A 12 g flight camera has to tilt by hand in a quadcopter's nose and then stay put. Take the tilt axis as datum, with x toward the rear. The camera's body is 24 mm square, with its front face 2 mm ahead of the axis; the face has a 12 mm lens in the middle and M2 threads 9.25 mm to each side of it, at the axis's height. The nose's two cheeks stand 35.8 mm apart. M3 screws come in along the axis through both cheeks and end in the holder. Between holder and cheek goes a rubber washer on each side, 9 mm in diameter and 1 mm thick, which must be squeezed a little and must not creep off when the unit slides in from the rear. One holder is needed.

A plate in front of the camera with an ear on each side is enough. The plate is 3.5 mm thick and 20 high, with a 12.5 mm hole for the lens and two 2.4 mm holes for the M2 screws.

The ears stand 24.6 mm apart, 0.3 mm clear of the camera on each side. Each has a 4 mm hole for a heat-set M3 insert, since a thread cut in plastic would wear with repeated setting. An ear of 11 mm leaves 3.5 mm round it.

The holder is 34.8 mm wide. Recesses 9.2 mm across and 0.3 deep keep the washers in place and seat them 34.2 mm apart; with 2 mm of rubber that makes 36.2, so each washer is squeezed by 0.2 mm between the cheeks.

PETG takes the hot inserts well, and the part prints on its flat front face.

The part in build123d (millimetres):

```python
"""Camera holder."""

from build123d import *

SIDES = (-1, 1)
M2_CLEAR = 2.4
INSERT_HOLE = 4
HALF_W = 22
NOSE_CHEEK = 4.1
CAMERA_SIZE = 24
LENS_D = 12
CAMERA_SCREWS = 18.5
HOLDER_FACE, HOLDER_EAR = -2, 11
HOLDER_T = HOLDER_EAR / 2 + HOLDER_FACE
RUBBER_D = 9
RUBBER_GAP = 0.8
RUBBER_RECESS = 0.3
RUBBER_SEAT = HALF_W - NOSE_CHEEK - RUBBER_GAP
HOLDER_HALF = RUBBER_SEAT + RUBBER_RECESS


def side_plane(y):
    """A sketch plane in x and z at this y; it extrudes toward -y."""
    return Plane.XZ.offset(-y)


# Its origin is the camera's tilt axis
with BuildPart() as holder:
    with Locations((HOLDER_FACE - HOLDER_T / 2, 0, 0)):
        Box(HOLDER_T, 2 * HOLDER_HALF, CAMERA_SIZE - 4)
    for y in (HOLDER_HALF, -CAMERA_SIZE / 2 - 0.3):
        with BuildSketch(side_plane(y)):
            Circle(HOLDER_EAR / 2)
            Rectangle(HOLDER_EAR / 2, HOLDER_EAR, align=(Align.MAX, Align.CENTER))
        extrude(amount=HOLDER_HALF - CAMERA_SIZE / 2 - 0.3)
    with Locations(*[Location((0, side * HOLDER_HALF, 0), (-90 * side, 0, 0)) for side in SIDES]):  # recesses that keep the friction washers
        CounterBoreHole(INSERT_HOLE / 2, RUBBER_D / 2 + 0.1, RUBBER_RECESS, HOLDER_HALF)
    with Locations(Plane.YZ):
        Hole(LENS_D / 2 + 0.25)
        with GridLocations(CAMERA_SCREWS, 0, 2, 1):
            Hole(M2_CLEAR / 2)

result = holder.part
```
